A toothed belt brings the drive to an upright 8 mm shaft in each leg of a small robot; this pulley passes it on. Heights are from the top face of the shaft's upper bearing.
- Belt: HTD 5M, 9 mm wide, running at 12 to 21 mm. It goes on from above.
- The motor's pulley has 20 teeth, and the shaft must turn at two thirds of its speed.
- Shaft: ends at 22 mm, with a flat 6 mm long and 0.5 mm deep centred at 5.5 mm.
- Bearing 698 (8 × 19 × 6): only its inner ring, 11.5 mm across, turns with the shaft. Beside it, level with its face, lies another pulley that turns on its own.
- Torque 2.4 N m at worst.
- 60 a year.

Two thirds of the speed from 20 teeth means 30 teeth, 46.6 mm over the tips. The belt then pulls 2.4 / 0.0239 = 100 N, which is little for aluminium teeth. I turn the pulley from 6061-T6 bar and mill the grooves, with no special tool beyond a cutter.

The foot matters most. A boss 11.4 mm across and 1 mm high touches the bearing's inner ring only. It lifts the rest clear of the outer ring and of the pulley below, which turn differently.

Above it a 30 mm hub up to 10 mm takes an M4 set screw at 5.5 mm, square on the shaft's flat and below the belt. A 52 mm flange from 10 to 11 mm keeps the belt from sinking. There is no upper flange, because the belt has to slip on from above. The teeth run from 11 to 22 mm, which leaves the belt 1 mm at each edge.

The part in CadQuery (millimetres):

```python
"""Drive pulley."""

import math
import cadquery as cq

SHAFT_D = 8
PULLEY_HUB, PULLEY_FLANGE, PULLEY_SCREW = 10, 11, 5.5  # heights from the pulley's foot
PULLEY_H = 22  # top of this pulley's teeth
BELT_PITCH = 5
GROOVE_DEPTH, GROOVE_ROOT, GROOVE_FLARE, GROOVE_TIP = 2.2, 1.6, 6, 0.5  # its groove: depth, root radius, degrees a flank, tip radius
DRIVE_TEETH = 30
LEAD_IN = 0.5


def polar(r, angle):
    return r * math.cos(math.radians(angle)), r * math.sin(math.radians(angle))


def tip_d(teeth):
    """Outside diameter of an HTD 5M pulley."""
    return round(teeth * BELT_PITCH / math.pi - 1.14, 2)


def groove_side(teeth):
    """The +y side of a groove about +x: the root, both ends of the flank, and where the tip radius meets the outside."""
    r = tip_d(teeth) / 2
    centre = cq.Vector(r - GROOVE_DEPTH + GROOVE_ROOT, 0)
    along, across = cq.Vector(polar(1, GROOVE_FLARE)), cq.Vector(polar(1, GROOVE_FLARE + 90))
    start = centre + across * (GROOVE_ROOT + GROOVE_TIP)
    run = math.sqrt((r - GROOVE_TIP) ** 2 - start.dot(across) ** 2) - start.dot(along)
    foot = centre + across * GROOVE_ROOT
    return centre - cq.Vector(GROOVE_ROOT, 0), foot, foot + along * run, (start + along * run).normalized() * r


teeth, bore, boss, hub, top = DRIVE_TEETH, SHAFT_D, 11.4, 30, PULLEY_H
flange = round(tip_d(teeth) + 5)
root, foot, head, tip = groove_side(teeth)

pulley = (
    cq.Workplane("XZ")
    .polyline([
        (bore / 2 + LEAD_IN, 0),
        (boss / 2, 0),
        (boss / 2, 1),
        (hub / 2 - LEAD_IN, 1),
        (hub / 2, 1 + LEAD_IN),
        (hub / 2, PULLEY_HUB),
        (flange / 2, PULLEY_HUB),
        (flange / 2, PULLEY_FLANGE),
        (tip_d(teeth) / 2, PULLEY_FLANGE),
        (tip_d(teeth) / 2, top - LEAD_IN),
        (tip_d(teeth) / 2 - LEAD_IN, top),
        (bore / 2 + LEAD_IN, top),
        (bore / 2, top - LEAD_IN),
        (bore / 2, LEAD_IN),
    ])
    .close()
    .revolve(360, (0, 0), (0, 1))
)

tooth_space = (
    cq.Workplane("XY", origin=(0, 0, PULLEY_FLANGE))
    .moveTo(foot.x, -foot.y)
    .threePointArc((root.x, root.y), (foot.x, foot.y))
    .lineTo(head.x, head.y)
    .radiusArc((tip.x, tip.y), -GROOVE_TIP)
    .lineTo(tip.x * 1.1, tip.y * 1.1)
    .lineTo(tip.x * 1.1, -tip.y * 1.1)
    .lineTo(tip.x, -tip.y)
    .radiusArc((head.x, -head.y), -GROOVE_TIP)
    .close()
    .extrude(top - PULLEY_FLANGE)
    .val()
)
grooves = cq.Workplane("XY").polarArray(0, 0, 360, teeth).eachpoint(lambda loc: tooth_space.moved(loc))
pulley = pulley.cut(grooves)

# set screw
screw = cq.Workplane("YZ").center(0, PULLEY_SCREW).circle(4 / 2).extrude(hub / 2)

result = pulley.cut(screw)
```
